A door wheel turns on a ball bearing between the two limbs of a steel hanger. Design the piece that fills the gap on each side of the bearing. Four per chest, 6,000 a year.

The limbs are 20 mm apart and the bearing, 7 mm wide, must sit exactly midway. An M8 bolt passes through everything and clamps it with about 5 kN. The holes in the limbs are 8.5 mm and the bolt's head is 14 mm across.

The bearing's inner ring is 8 mm bore and 12.5 mm outside. Only that ring may be touched; the outer ring turns with the wheel. From the bearing's face outwards, the wheel has an opening of 20 mm diameter. The wheel itself weighs on the bolt with only 30 N.

Half of what's left between the limbs gives the length: (20 − 7) / 2 = 6.5 mm. Two equal pieces then centre the bearing.

The ends need different diameters. Towards the limb it's 15 mm, slightly wider than the bolt's head, so the limb is backed where the head presses. Towards the bearing it steps down to an 11.5 mm nose, 1.5 mm long. That bears on the 12.5 mm inner ring and stays off the outer one. The 15 mm body clears the wheel's opening by 2.5 mm all round.

The bore is 8.2 mm. The nose is the weakest section: 5,000 N on 51 mm² is 98 MPa, easy for steel.

A small stepped ring like this is lathe work, so it's free-cutting steel 11SMnPb30, turned, drilled and parted from bar, with the parted end faced afterwards. It's blackened.

The model, in FreeCAD:

```python
"""Spacer. Backs the strap under the bolt's head; its nose bears on the inner race only"""

import FreeCAD as App
import Part
from FreeCAD import Vector

HOOK_GAP = 20
BEARING_W = 7
SPACER_D, SPACER_BORE, NOSE_D, NOSE_L = 15, 8.2, 11.5, 1.5
SPACER_L = (HOOK_GAP - BEARING_W) / 2

body = Part.makeCylinder(SPACER_D / 2, SPACER_L - NOSE_L)
nose = Part.makeCylinder(NOSE_D / 2, NOSE_L, Vector(0, 0, SPACER_L - NOSE_L))
bore = Part.makeCylinder(SPACER_BORE / 2, SPACER_L + 2, Vector(0, 0, -1))

spacer = body.fuse(nose).cut(bore).removeSplitter()

result = spacer
Part.show(result)
```
